A robot hand's electronics need a lid that comes off for repairs, 20 a year. It closes the flat back of a palm body 118 mm wide and 105.5 long. With X from the wrist face and Y from the centre line, the body has screw holes for 2.2 mm screws at (65, ±55.6), (99, ±26.4), (4, 32.3), (4, -33.3) and (43, 10.5). Over its wrist socket it has ten slots, 5.5 by 1.8 and slanted at 55°, in two rows from X 9.5 to 35.1 at Y ±11.5, which the lid must continue.

The main bay opens from X 46.6 to 104 and is 53.6 wide. A screw post, its corner rounded at 2, fills each front corner of the bay from X 96 and from Y ±24.2 outward. A circuit card 1.6 thick stands on edge at Y -43.8, from X 12.4 to 67, with its top edge 4.3 below the lid; the lid must steady it. Plugs on the card's inner side, between X 31 and 58, need 5.8 above that edge. Servos beneath may reach 75 °C. The heads of their six upper screws end 0.1 below the lid, at (71.5, ±32), (71.5, ±54), (21.1, 32.7) and (41.8, 40.2). Ahead of X 79 and outside Y ±28.5 the body is open, and the finger knuckles swing 0.3 below the lid.

Servo heat rules out PLA, so I print the lid in ABS with its outer face on the bed. That puts the rim and forks on top, where they need no support.

The plate is 3 thick, 109 long and 121 wide, with seven 2.5 clearance holes. A rim 0.8 high goes into the bay with 0.3 of play at the sides and rear, to place the lid before the screws go in. Its outer corners are rounded at 4, because at 3 the front two would run 0.09 into the screw posts. At 4 they clear the posts by 0.3. Two forks hang 6.8 down, 21.8 each side of the card's middle. Their slots are 2.1 wide, with a bevelled mouth to catch the edge.

The plugs want 5.8 and have only 4.3, so a pocket 1.5 deep gives them the rest and leaves 1.5 of plate. Shallow round reliefs lie over the servo screws, and ten slanted slots in two rows lie near the wrist. The lid is flat over the finger knuckles and clears them by 0.3, but a hard press on a front corner can close that gap and make them rub.

CAD program (build123d, mm):

```python
"""Back cover."""

from build123d import *

ROOT_X, ROOT_Y = 103.5, 43  # spread axes of the two fingers
THUMB_X, THUMB_Y, THUMB_HEADING = 20.5, 66.5, 110  # swing axis of the thumb, and the way its servo points
ROOT_Z = 25.5  # middle of the three root servos
CORNER_REAR = -32
CORNER_Y = 11
CLEAR_22 = 2.5
PLAY = 0.25  # a side, in printed seats
WASHER = (2.7, 6, 0.5)
CORE_DEPTH = 47
CORE_HALF = 59
COVER_LENGTH, COVER_HALF, COVER_T = 109, 60.5, 3
OUTER_HEEL = [(0, 37.5, 0), (4, 37.5, 1.5), (4, 49, 8.5), (31.7, COVER_HALF, 71.5)]
BAY_REAR, BAY_FRONT, BAY_HALF = 46.6, 104, 26.8
BAY_X = (BAY_REAR + BAY_FRONT) / 2
COVER_SCREWS = [(65, 55.6), (65, -55.6), (99, 26.4), (99, -26.4), (4, 32.3), (4, -33.3), (43, 10.5)]
VENT_X, VENT_PITCH, VENT_Y, VENT, VENT_SLANT = 9.5, 6.4, 11.5, (5.5, 1.8), 55
PCB_T = 1.6
SH_ROOM = 5.8
MUX = (54.6, 35.6)
MUX_X = 39.7
MUX_Y = -43.8
MUX_Z = 24.9
MUX_FACE = MUX_Y + PCB_T / 2
MUX_TOP = MUX_Z + MUX[1] / 2
MUX_FORK, MUX_FORK_X, MUX_FORK_GRIP = (4, 6), 21.8, 2.5  # two forks on the cover hold its top edge
UP = (Align.CENTER, Align.CENTER, Align.MIN)
DOWN = (Align.CENTER, Align.CENTER, Align.MAX)
FINGER_ROOTS = [Pos(ROOT_X, side * ROOT_Y, ROOT_Z) for side in (1, -1)]
THUMB_ROOT = Pos(THUMB_X, THUMB_Y, ROOT_Z) * Rot(0, 0, THUMB_HEADING)
FLIP = Rot(180, 0, 0)
TAIL_CORNERS = [[turn * Pos(CORNER_REAR, y, 0) for y in (-CORNER_Y, CORNER_Y)] for turn in (Rot(0, 0, 0), FLIP)]  # toward +z, and toward -z


def rounded(corners):
    """A sketch through (x, y, corner radius) points."""
    with BuildSketch() as sketch:
        Polygon(*[corner[:2] for corner in corners], align=None)
        for x, y, radius in corners:
            if radius:
                fillet(sketch.vertices().sort_by_distance((x, y, 0))[0], radius)
    return sketch.sketch


def symmetric(half):
    """The same, mirrored about the x axis."""
    return rounded([*[(x, -y, radius) for x, y, radius in half], *half[::-1]])


def block(x, y, z):
    """A box between the limits given on each axis."""
    return Solid.make_box(abs(x[1] - x[0]), abs(y[1] - y[0]), abs(z[1] - z[0]), Plane((min(x), min(y), min(z))))


def vent_sketch():
    """Two herringbone rows of slots over the wrist socket."""
    with BuildSketch() as sketch:
        for side in (1, -1):
            with Locations(*[(VENT_X + VENT_PITCH * k, side * VENT_Y) for k in range(5)]):
                SlotOverall(*VENT, rotation=side * VENT_SLANT)
    return sketch.sketch


with BuildPart() as cover:
    extrude(symmetric(OUTER_HEEL + [(56, COVER_HALF, 100), (72, CORE_HALF, 100), (COVER_LENGTH, CORE_HALF, 7)]), COVER_T)
    chamfer(cover.faces().sort_by(Axis.Z)[-1].edges(), 0.4)
    with BuildSketch():  # a rim that locates it in the bay
        with Locations((BAY_X - 3.4, 0)):
            RectangleRounded(50, 2 * (BAY_HALF - 0.3), 4)  # its front corners clear the screw posts by 0.3
            RectangleRounded(46, 2 * (BAY_HALF - 2.3), 1, mode=Mode.SUBTRACT)
    extrude(amount=-0.8)
    extrude(vent_sketch(), COVER_T, mode=Mode.SUBTRACT)
    with Locations(*COVER_SCREWS):
        Hole(CLEAR_22 / 2)

    # Reliefs over the servo screws and the circuit card's upper plugs, and forks on the card's top edge
    with Locations(*[Pos(0, 0, -ROOT_Z) * root for root in (*FINGER_ROOTS, THUMB_ROOT)]), Locations(*TAIL_CORNERS[0]):
        Cylinder(WASHER[1] / 2, 0.4, align=UP, mode=Mode.SUBTRACT)
    edge = MUX_TOP - CORE_DEPTH
    add(block((MUX_X - 9, MUX_X + 19), (MUX_FACE, MUX_FACE + 10), (0, edge + SH_ROOM)), mode=Mode.SUBTRACT)
    with Locations((MUX_X, MUX_Y)), GridLocations(2 * MUX_FORK_X, 0, 2, 1):
        Box(*MUX_FORK, MUX_FORK_GRIP - edge, align=DOWN)
        with Locations((0, 0, edge + 0.2)):
            Box(MUX_FORK[0], PCB_T + 2 * PLAY, 2 * MUX_FORK_GRIP, align=DOWN, mode=Mode.SUBTRACT)
        with Locations(Pos(0, 0, edge - MUX_FORK_GRIP) * Rot(45, 0, 0)):  # lead-in
            Box(MUX_FORK[0], 2.4, 2.4, mode=Mode.SUBTRACT)

result = cover.part
```
